A suction gripper lifts long plastic mouldings of up to 10 kg out of a mould, and their lower edge needs a support that keeps it from swinging and doesn't mark it. Two 16 mm aluminium rods, 170 mm apart along x, end at z = 0 and can be drilled. The cups beside them, once drawn in, hold the moulding's face 34 mm above the rod ends. Its edge is up to 15 mm thick and lies 22 mm below the rods' centre line, at y = -22. Expect about 200 N when the robot accelerates. Each gripper has one such support, which makes 400 a year.

The moulding needs a soft, smooth seat at the height of the drawn-in cups, and a ledge under its edge. Acetal slides well, doesn't scratch plastic, and mills cleanly from a sawn block. At 400 a year that avoids a mould for such a thick part.

The block is 250 mm long and 80 mm wide. Its floor lies at 34 mm, so cups and block hold the face in one plane. Along one side an 18 mm thick fence, with its inner face at y = -22, rises 22 mm above the floor and covers the full 15 mm of edge. Over that length, 200 N hardly bends it.

Two M8 screws go down into the rods, 85 mm either side of the middle. Their heads rest at z = 22 and end at z = 30, which is 4 mm under the floor, so no metal touches the moulding.

CAD program (FreeCAD, mm):

```python
"""Nest block."""

import FreeCAD as App
import Part
from FreeCAD import Vector

SIDES = (1, -1)  # toward +x, toward -x

CLEARANCE = {2.5: 2.7, 3: 3.4, 4: 4.5, 5: 5.5, 6: 6.6, 8: 9, 10: 11, 12: 13.5, 16: 17.5, 20: 22, 24: 26}
COUNTERBORE = {5: 10, 6: 11, 8: 15, 10: 18, 12: 20, 16: 26, 20: 33, 24: 40}
NEST = (-125, 125, -40, 40)
REST_HEIGHT = 34
NEST_SPAN = 170
NEST_FENCE = 18
NEST_FENCE_HEIGHT = 22
REST_SCREW_D = 8
REST_SCREW_GRIP = 22
NEST_SCREWS = [Vector(s * NEST_SPAN / 2, 0, 0) for s in SIDES]


def block(x0, x1, y0, y1, z0, z1):
    return Part.makeBox(x1 - x0, y1 - y0, z1 - z0, Vector(x0, y0, z0))


def rounds(places, diameter, z0, z1):
    """A plain bore at each place."""
    return [Part.makeCylinder(diameter / 2, z1 - z0, p + Vector(0, 0, z0)) for p in places]


def cleared(places, d, grip, sunk=0, start=0):
    """Clearance holes, counterbored so far above the heads' seat."""
    holes = rounds(places, CLEARANCE[d], start, grip)
    if sunk:
        holes += rounds(places, COUNTERBORE[d], grip, grip + sunk)
    return holes


part = block(*NEST, 0, REST_HEIGHT + NEST_FENCE_HEIGHT)
part = part.cut(block(-130, 130, NEST[2] + NEST_FENCE, 50, REST_HEIGHT, REST_HEIGHT + NEST_FENCE_HEIGHT))
for hole in cleared(NEST_SCREWS, REST_SCREW_D, REST_SCREW_GRIP, REST_HEIGHT):
    part = part.cut(hole)

result = part.removeSplitter()
Part.show(result)
```
